- Needed: 240 a year, four to a robot.
- Holds a curved steel bumper rail under the floor of an inspection robot. Two of these share one rail.
- Datum: the rail's centre of curvature, measured along a radius; heights from the rail's lower edge.
- Rail: inner face at radius 406, height 0 to 20. A 4 mm steel stiffening plate lies behind it, with its top at height 4.
- Floor: underside at height 66, with two M6 threads at radii 338 and 372, both 21 mm to the same side of the radius.
- The body's outer wall, inner radius 406, comes down to height 27 above the rail.
- Load: up to 1,400 N inward at the rail's mid-height, when an obstacle stands right in front of one support.
- Rain and road dirt.

The push comes in 56 mm below the floor, so the stay is a bracket that must be stiff along the radius. A plate on edge does that. I cut it from 6 mm S235, which welds to the rail, and bend one flange along the top for the screws.

The upright's foot is 60 mm long, from radius 325 to 385. Below, it slants out to the rail, rests on the stiffening plate and meets the rail over 13 mm of height for the weld. The upper part steps back to 385, so it clears the lower edge of the body's wall by about 8 mm.

The moment of 1,400 × 56 = 78 N m pulls on the outer screw, 47 mm from the foot's inner end, with at most 1.7 kN. That bends the flange over 18 mm. Only about 31 mm of its length shares the pull, 13 to the outer end and some 18 the other way, since the inner end presses on the floor. That makes about 160 MPa, under the steel's yield of 235. In 4 mm sheet, like the stiffening plate's, it would be about 370 MPa, and the flange would bend for good under the full push.

The screws are M6 × 20, which reach 14 mm past the flange into the floor's threads; M6 × 16 would reach only 10. In the program the stay has a thickness of its own, STAY_SHEET, because BUMPER_SHEET places the rail's inner face and the top of the stiffening plate.

The flange turns to the same side on every stay, so one piece serves left and right.

The part in CadQuery (millimetres):

```python
"""Bumper stay."""

import cadquery as cq

PLAY = 0.1  # gap between stay and rail, closed by the weld
CLEARANCE = {3: 3.4, 4: 4.5, 5: 5.5, 6: 6.6, 8: 9.0, 10: 11.0}
END_R = 410
FLOOR_Z = 340
BUMPER_Z = 274
BUMPER_H = 20
BUMPER_DEPTH = 16
BUMPER_SHEET = 4  # of the rail and its stiffening plate
BUMPER_R = END_R + BUMPER_DEPTH
STAY_REACH = (325, 385)
STAY_FLANGE = 32
STAY_SHEET = 6  # the outer screw's pull would bend a thinner flange for good
STAY_SCREWS = (338, 372)

STAY_SPOTS = [(u, STAY_FLANGE - 11) for u in STAY_SCREWS]


def make_bumper_stay():
    """Drawn along a radius of the bumper, whose centre of curvature is x = 0; z = 0 is the ground, 274 under the rail's lower edge."""
    (inner, outer), tip, top = STAY_REACH, END_R - BUMPER_SHEET - PLAY, BUMPER_Z + BUMPER_H - 3
    side = [
        (inner, FLOOR_Z),
        (inner, top + 16),
        (tip - 32, BUMPER_Z + BUMPER_SHEET),
        (tip, BUMPER_Z + BUMPER_SHEET),
        (tip, top),
        (outer, top + 16),
        (outer, FLOOR_Z),
    ]
    blank = (
        cq.Workplane("XZ")
        .polyline(side)
        .close()
        .extrude(2 * STAY_FLANGE, both=True)
        .edges("|Y and (not >Z) and (not >X)")
        .fillet(10)
    )

    # The section of a bent sheet; the inner radius is one thickness.
    bend = 2 * STAY_SHEET
    return (
        cq.Workplane("YZ")
        .moveTo(-STAY_SHEET / 2, BUMPER_Z)
        .lineTo(-STAY_SHEET / 2, FLOOR_Z - bend)
        .tangentArcPoint((bend, bend), relative=True)
        .lineTo(STAY_FLANGE, FLOOR_Z)
        .lineTo(STAY_FLANGE, FLOOR_Z - STAY_SHEET)
        .lineTo(bend - STAY_SHEET / 2, FLOOR_Z - STAY_SHEET)
        .tangentArcPoint((-STAY_SHEET, -STAY_SHEET), relative=True)
        .lineTo(STAY_SHEET / 2, BUMPER_Z)
        .close()
        .extrude(BUMPER_R)
        .intersect(blank)
        .copyWorkplane(cq.Workplane("XY", origin=(0, 0, FLOOR_Z)))
        .pushPoints(STAY_SPOTS)
        .hole(CLEARANCE[6])
    )


result = make_bumper_stay()
```
